- Middle of a folding quadcopter's body, between top cover and belly shell; 100,000 a year.
- Datum, mm: x from the centre plane, y to the tail, z from the ground.
- Arm roots, radius 7.3, bore 5.2: at (±33, −55), z 45.7–59.3; at (±33, 59.5), z 16.7–30.3. Hinge screws, 2 mm, come from below.
- Each arm lifts 2.6 N, up to 112.5 from its hinge.
- Front arms stop against this part: open, 30.5° ahead of square, at the nose's rear corners; folded, 118.6° on, at the side walls.
- Battery: 44.8 wide, z 31.7–59.5, slides in from the tail to y −5. Side barbs at y 75–79, z 39–54, reach x ±23.7.
- Contact block: screws (±11, −8.8), z 39.
- Cover: rim z 61; screws (±24.5, −79), (±29, −25), (±12.5, 76.5).
- Belly: joint at z 45.5 ahead of y −42, z 30.5 behind −36; screws (±12, −16.5).
- Boards: flight, 30.5 square about (0, −31.5); power, below, (±17.5, −7.5 and 65.5); gimbal, (±19, −70).
- Camera's rubber mounts: 3.2 necks for a 1.2 deck, (±14, −81 and −69), z 51.
- Gimbal's safety hooks: 3 wide, 1 thick, up through the same deck at (±9, −75), with 0.7 free round them.

Nearly every neighbour fastens to this part, so it is one ABS moulding with walls of about 1.2 mm. A deck at z 30.5 to 31.7 carries the battery and flight board above and the power board below.

The battery tunnel would normally need a long slide. Here the deck stops at y 71.6, just where a bridge over the tunnel's mouth begins. The two mould halves can therefore form the tunnel from above and below, and slides are left only for the two barb windows. The bridge ties the side walls together and takes the rear cover screws.

Four ribs guide the pack with 0.1 mm of play a side, so ahead of the mouth the rest of the tunnel walls need not be accurate. At the mouth they must be, as the barbs catch in them by only about 0.8 mm.

The hinge posts are 4.8 mm at their lower ends and cored for the 2 mm screws. A rib ties each front post to the side wall, because that post hangs from the thin shoulder flange. The nose deck is 1.2 mm thick, as the rubber necks require.

The model, in CadQuery:

```python
"""Frame."""

import math
import cadquery as cq

WALL, DRAFT, LOW_DRAFT, PIN_DRAFT = 1.2, 1.0, 0.6, 0.7
ST20 = dict(d=2.0, pilot=1.6, clear=2.3, sink=4.2, boss=4.4)
ST17 = dict(d=1.7, pilot=1.35, clear=2.0, sink=3.5, boss=3.8)
SEAM_Z = 30.5
NOSE_SEAM_Z = 45.5
FLANGE_Z = 59.5
RIM_Z = 61
DECK_TOP = SEAM_Z + WALL
HALF_W = 24.2
NOSE_BACK_Y = -62.7
TAIL_Y = 90
SEAM_STEP = (-42, -36)  # where the seam falls from the nose's level to the tail's
WAIST_Y = 34  # the shoulders end here
RIM = [(0, -88.5, 200), (29.8, -86.5, 13), (43, -25, 34), (24.8, 31, 50), (24.6, 90.5, 15), (0, 94.5, 60)]
NOSE = [(0, -88.2, 200), (29.6, -86.2, 13), (34.8, NOSE_BACK_Y, 0)]
REAR_LUG = [(22.9, 43, 0), (27, 43, 2), (43.2, 54, 7), (43.2, TAIL_Y, 9), (22.9, TAIL_Y, 0)]
LUG_STEP_Y, LUG_LOW_Z, LUG_TOP_Z = 67, 34, 36
ROOT_R = 7.3
FRONT = dict(x=33, y=-55, angle=-30.5, length=112.5, floor=NOSE_SEAM_Z, pod=11.8, fold=118.6)
REAR = dict(x=33, y=59.5, angle=28.3, length=110.3, floor=16.5, pod=4.8, fold=116.5)
POST_D = 5
STUB_H = 2
DAMPERS = [(x, y) for x in (-14, 14) for y in (-81, -69)]  # round the gimbal's centre of mass
HOOK_X = 9
HOOK_Y = -75
HOOK_W = 3
HOOK_T = 1
HOOK_FREE = 0.7
DAMPER_NECK, NOSE_DECK_Z, NOSE_DECK_Y = 3.2, 51, -56
PACK_HALF = 22.4
PACK_FRONT = -5
PACK_TOP = 59.5
GUIDE_Y = (6, 52)
GUIDE_PLAY = 0.1
LATCH_LOW = 39
LATCH_HIGH = 54
BARB_Y = 79
BARB_L = 4
BARB_PLAY = 0.2
BRIDGE, BRIDGE_Z = (72, 82.4), 59.8
CONTACT_Z = 40
CONTACT_SCREWS = [(x, -8.8) for x in (-11, 11)]
FLIGHT_AT = (0, -31.5, 36)
FLIGHT_PITCH = 30.5
GROMMET_LIP = 1.6
POWER_AT = (0, 29, 23.2)
POWER_HOLES = [(x, y) for x in (-17.5, 17.5) for y in (-36.5, 36.5)]
GIMBAL_AT = (0, -68.5, 55.2)
GIMBAL_HOLES = [(-19, -1.5), (19, -1.5)]
FLIGHT_HOLES = [(x * FLIGHT_PITCH / 2, y * FLIGHT_PITCH / 2) for x in (-1, 1) for y in (-1, 1)]
SHELL_SCREWS, SHELL_BOSS_Z = [(x, -16.5) for x in (-12, 12)], 24
COVER_SCREWS = [(s * x, y, seat, under) for s in (-1, 1) for x, y, seat, under in ((24.5, -79, 52.8, NOSE_DECK_Z), (29, -25, 61.5, FLANGE_Z), (12.5, 76.5, 61.7, BRIDGE_Z))]
SEAT_T = 1.4


def tan(degrees):
    return math.tan(math.radians(degrees))


def both(half):
    """A whole plan from its left half."""
    return half + [(-x, y, r) for x, y, r in reversed(half) if x]


def side(plan, s):
    """The plan as it is for s = 1, and mirrored for s = -1."""
    return plan if s > 0 else [(-x, y, r) for x, y, r in reversed(plan)]


def rect(x0, x1, y0, y1, r=0.0):
    (x0, x1), (y0, y1) = sorted((x0, x1)), sorted((y0, y1))
    return [(x0, y0, r), (x1, y0, r), (x1, y1, r), (x0, y1, r)]


def shifted(spots, at):
    return [(x + at[0], y + at[1]) for x, y in spots]


def outline(plan, z=0.0, inset=0.0):
    """The wire of an anticlockwise plan with rounded corners, drawn in by inset."""
    points, runs = [cq.Vector(x, y, 0) for x, y, _ in plan], []
    for k, p in enumerate(points):
        a, b = (p - points[k - 1]).normalized(), (points[(k + 1) % len(plan)] - p).normalized()
        turn = math.atan2(a.cross(b).z, a.dot(b))
        inward = cq.Vector(-a.y - b.y, a.x + b.x, 0).normalized()
        p, hand = p + inward * (inset / math.cos(turn / 2)), math.copysign(1, turn)
        r = max(plan[k][2] - hand * inset, 0.2) if plan[k][2] else 0
        reach = r * abs(math.tan(turn / 2))
        runs.append((p - a * reach, p + inward * (hand * r * (1 / math.cos(turn / 2) - 1)), p + b * reach, r))
    sketch = cq.Workplane("XY", origin=(0, 0, z)).moveTo(runs[0][0].x, runs[0][0].y)
    for k, (start, middle, end, r) in enumerate(runs):
        if k:
            sketch = sketch.lineTo(start.x, start.y)
        if r:
            sketch = sketch.threePointArc((middle.x, middle.y), (end.x, end.y))
    return sketch.close()


def stack(plan, levels):
    """A ruled loft of one plan through (height, inset) levels."""
    return cq.Workplane(obj=cq.Solid.makeLoft([outline(plan, z, inset).val() for z, inset in levels], True))


def prism(plan, z0, z1, draft=DRAFT, inset=0.0):
    """The plan extruded from z0 to z1, narrowing by the draft."""
    if not draft:
        return outline(plan, z0, inset).extrude(z1 - z0)
    return stack(plan, [(z0, inset), (z1, inset + abs(z1 - z0) * tan(draft))])


def rounds(spots, d, z0, z1, draft=0.0):
    """Bosses, pins or holes of diameter d at z0, narrowing by the draft toward z1."""
    places = cq.Workplane("XY", origin=(0, 0, z0)).pushPoints(spots)
    if not draft:
        return places.circle(d / 2).extrude(z1 - z0)
    high, way = abs(z1 - z0), math.copysign(1, z1 - z0)
    cone = cq.Solid.makeCone(d / 2, d / 2 - high * tan(draft), high, cq.Vector(0, 0, 0), cq.Vector(0, 0, way))
    return places.eachpoint(lambda loc: cone.moved(loc), True)


def pilots(spots, screw, z0, z1):
    """Cored holes for self-tapping screws, from their mouth at z0."""
    return rounds(spots, screw["pilot"] + abs(z1 - z0) * tan(PIN_DRAFT), z0, z1, PIN_DRAFT)


def across(profile, a, b, along="x"):
    """A side profile extruded from a to b: (y, z) along x, or (x, z) along y."""
    if along == "x":
        return cq.Workplane("YZ", origin=(a, 0, 0)).polyline(profile).close().extrude(b - a)
    return cq.Workplane("XZ", origin=(0, a, 0)).polyline(profile).close().extrude(a - b)


def hinges(arm):
    return [(s * arm["x"], arm["y"]) for s in (-1, 1)]


FRAME_FRONT = rect(-HALF_W - 0.1, HALF_W + 0.1, NOSE_BACK_Y - 2, WAIST_Y)
TUNNEL_HALF = 22.8


def below_seam():
    """All that lies under the seam between the frame and the belly shell."""
    return across([(-120, -10), (120, -10), (120, SEAM_Z), (SEAM_STEP[1], SEAM_Z), (SEAM_STEP[0], NOSE_SEAM_Z), (-120, NOSE_SEAM_Z)], -70, 70)


def lug_dome(s, wall):
    """The cap over a rear hinge; with a wall, its hollow."""
    low, top = LUG_LOW_Z - wall, LUG_TOP_Z - wall
    plan = side(REAR_LUG if not wall else [(x + 0.6 * (x < 23), y, r) for x, y, r in REAR_LUG], s)
    return (
        prism(plan, SEAM_Z - wall, top, inset=wall)
        .cut(across([(30, low - 1.2), (LUG_STEP_Y - 2.5 + wall, low), (LUG_STEP_Y + wall, top - 0.6), (LUG_STEP_Y + 4 + wall, top), (LUG_STEP_Y + 4 + wall, 45), (30, 45)], -60, 60))
        .cut(across([(s * (41.3 - 1.4 * wall), LUG_TOP_Z + 0.1), (s * 44, LUG_TOP_Z - 2.4 - 1.3 * wall), (s * 44, LUG_TOP_Z + 0.1)], 30, 100, "y"))
    )


def front_wire_way(s):
    return across([(-55.8, NOSE_SEAM_Z - 1), (-42.5, NOSE_SEAM_Z - 1), (-43, 52.8), (-44.8, 54.6), (-52.4, 54.6), (-55.2, 51.8)], s * 22, s * 26)


def catch_window(s):
    """For a barb of the battery."""
    window = prism(rect(BARB_Y - BARB_L - 0.4, BARB_Y + BARB_PLAY, LATCH_LOW - 0.5, LATCH_HIGH + 0.7), s * (HALF_W + 1), s * 22)
    return window.rotate((0, 0, 0), (1, 1, 1), 120)  # from (x, y) to (y, z)


LID_Z = PACK_TOP - WALL

nose, posts = both(NOSE), [(spot, arm) for arm in (FRONT, REAR) for spot in hinges(arm)]

# skin: nose, shoulders, the battery's tunnel and the caps of the rear hinges
flange = prism(both(RIM), FLANGE_Z, RIM_Z, draft=0, inset=0.4).intersect(
    prism(rect(-60, 60, NOSE_BACK_Y - 1, WAIST_Y - 2), FLANGE_Z, RIM_Z, draft=0)
)
frame = (
    prism(FRAME_FRONT, RIM_Z, SEAM_Z, LOW_DRAFT)
    .union(prism(rect(-HALF_W - 0.2, HALF_W + 0.2, WAIST_Y - 1, BRIDGE[1]), SEAM_Z, RIM_Z, LOW_DRAFT))
    .union(stack(nose, [(RIM_Z, 0), (NOSE_SEAM_Z + 0.4, 0.26), (NOSE_SEAM_Z, 0.6)]))  # the chamfer shows as the seam round the nose
    .union(flange)
)
for s in (-1, 1):
    frame = frame.union(lug_dome(s, 0))
frame = frame.cut(below_seam())

# hollows
frame = (
    frame.cut(prism(rect(-TUNNEL_HALF, TUNNEL_HALF, NOSE_DECK_Y, BRIDGE[0]), DECK_TOP, RIM_Z + 1, -0.55))
    .cut(prism(rect(-TUNNEL_HALF - 0.25, TUNNEL_HALF + 0.25, BRIDGE[0] - 0.4, 100), SEAM_Z - 1, BRIDGE_Z, 0.55))
    .cut(prism(nose, RIM_Z + 1, NOSE_DECK_Z + WALL, inset=WALL))
    .cut(prism(rect(-TUNNEL_HALF - 0.2, TUNNEL_HALF + 0.2, -70, NOSE_DECK_Y + 1), NOSE_DECK_Z + WALL, RIM_Z + 1, -LOW_DRAFT))
    .cut(prism(nose, NOSE_SEAM_Z - 1, NOSE_DECK_Z, inset=WALL + 0.3))
    .cut(prism(rect(-TUNNEL_HALF - 0.2, TUNNEL_HALF + 0.2, -70, NOSE_DECK_Y + 1), NOSE_SEAM_Z - 1, NOSE_DECK_Z))
    .union(prism(rect(-19, 19, -50, SEAM_STEP[1] + 2, 2), SEAM_Z, DECK_TOP, draft=0))
)
for s in (-1, 1):
    frame = (
        frame.cut(lug_dome(s, WALL))
        .cut(front_wire_way(s))
        .cut(prism(rect(s * 18.9, s * 22.6, SEAM_STEP[1] - 2, SEAM_STEP[1] + 5), SEAM_Z - 1, DECK_TOP + 1, draft=0))
    )

# hinge posts
frame = frame.union(rounds(hinges(REAR), 2 * ROOT_R - 2, SEAM_Z, LUG_LOW_Z - 0.9, -DRAFT))
frame = frame.cut(rounds(hinges(REAR), 2 * ROOT_R - 4.4, SEAM_Z, LUG_LOW_Z - 1.5, DRAFT))
for spot, arm in posts:
    foot = arm["floor"] + STUB_H
    frame = frame.union(rounds([spot], POST_D - 0.2, foot, RIM_Z - 0.5 if arm is FRONT else LUG_LOW_Z - 1, -0.55))
    frame = frame.cut(pilots([spot], ST20, foot, foot + 9.5))
for s in (-1, 1):  # a rib on the flange ties each front post to the side wall
    frame = frame.union(prism(rect(s * 23.1, s * (FRONT["x"] + 0.4), FRONT["y"] - 1, FRONT["y"] + 1), RIM_Z - 0.1, RIM_Z + 1.4, draft=0))

# the battery's stops, guides, catches and lead-in, and the windows for cables and the gimbal's hooks
for s in (-1, 1):
    frame = frame.union(prism(rect(s * 8.4, s * 23.4, PACK_FRONT - 1.3, PACK_FRONT), DECK_TOP, CONTACT_Z - 1))
    frame = frame.union(prism(rect(s * 9.8, s * 12.2, PACK_FRONT - 2.8, PACK_FRONT - 0.6), DECK_TOP, CONTACT_Z - 1))
    face = PACK_HALF - (LID_Z - DECK_TOP) * tan(LOW_DRAFT) + GUIDE_PLAY
    for y in GUIDE_Y:
        guide = side([(face, y, 0), (face + 1.3, y - 0.3, 0), (face + 1.3, y + 6, 0), (face, y + 1.2, 0)], s)
        frame = frame.union(prism(guide, DECK_TOP, LID_Z - 1, LOW_DRAFT))
    frame = frame.cut(catch_window(s))
wide, long = HOOK_X + HOOK_T / 2 + HOOK_FREE, HOOK_W / 2 + HOOK_FREE
frame = (
    frame.cut(across([(BRIDGE[0] - 2.2, DECK_TOP), (BRIDGE[0], DECK_TOP - 0.35), (BRIDGE[0], DECK_TOP)], -PACK_HALF, PACK_HALF))
    .cut(prism(rect(-8, 8, -17, -9.5, 1.5), SEAM_Z - 1, DECK_TOP + 1, draft=0))
    .cut(prism(rect(-wide, wide, HOOK_Y - long, HOOK_Y + long, 0.5), NOSE_DECK_Z - 1, NOSE_DECK_Z + 2, draft=0))
    .cut(rounds(DAMPERS, DAMPER_NECK, NOSE_DECK_Z - 1, NOSE_DECK_Z + 2))
)

# screw bosses
for x, y, seat, under in COVER_SCREWS:
    frame = (
        frame.union(rounds([(x, y)], 6.4, seat + SEAT_T + 0.7, under + 0.5, -DRAFT))
        .cut(rounds([(x, y)], ST20["sink"], seat, under - 0.5, -LOW_DRAFT))
        .cut(rounds([(x, y)], ST20["clear"], seat, seat + SEAT_T))
        .cut(rounds([(x, y)], ST20["boss"] + 0.25, seat + SEAT_T, seat + SEAT_T + 1))
    )
for spots, screw, end, root, depth in (
    (shifted(FLIGHT_HOLES, FLIGHT_AT), ST17, FLIGHT_AT[2] - GROMMET_LIP, DECK_TOP, -5),
    (CONTACT_SCREWS, ST17, CONTACT_Z - 1, DECK_TOP, -5),
    (shifted(GIMBAL_HOLES, GIMBAL_AT), ST17, GIMBAL_AT[2], NOSE_DECK_Z + WALL, -5),
    (SHELL_SCREWS, ST20, SHELL_BOSS_Z, SEAM_Z, 6.5),
    (shifted(POWER_HOLES, POWER_AT), ST20, POWER_AT[2], SEAM_Z, 6),
):
    frame = frame.union(rounds(spots, screw["boss"], end, root, -DRAFT))
    frame = frame.cut(pilots(spots, screw, end, end + depth))

result = frame
```
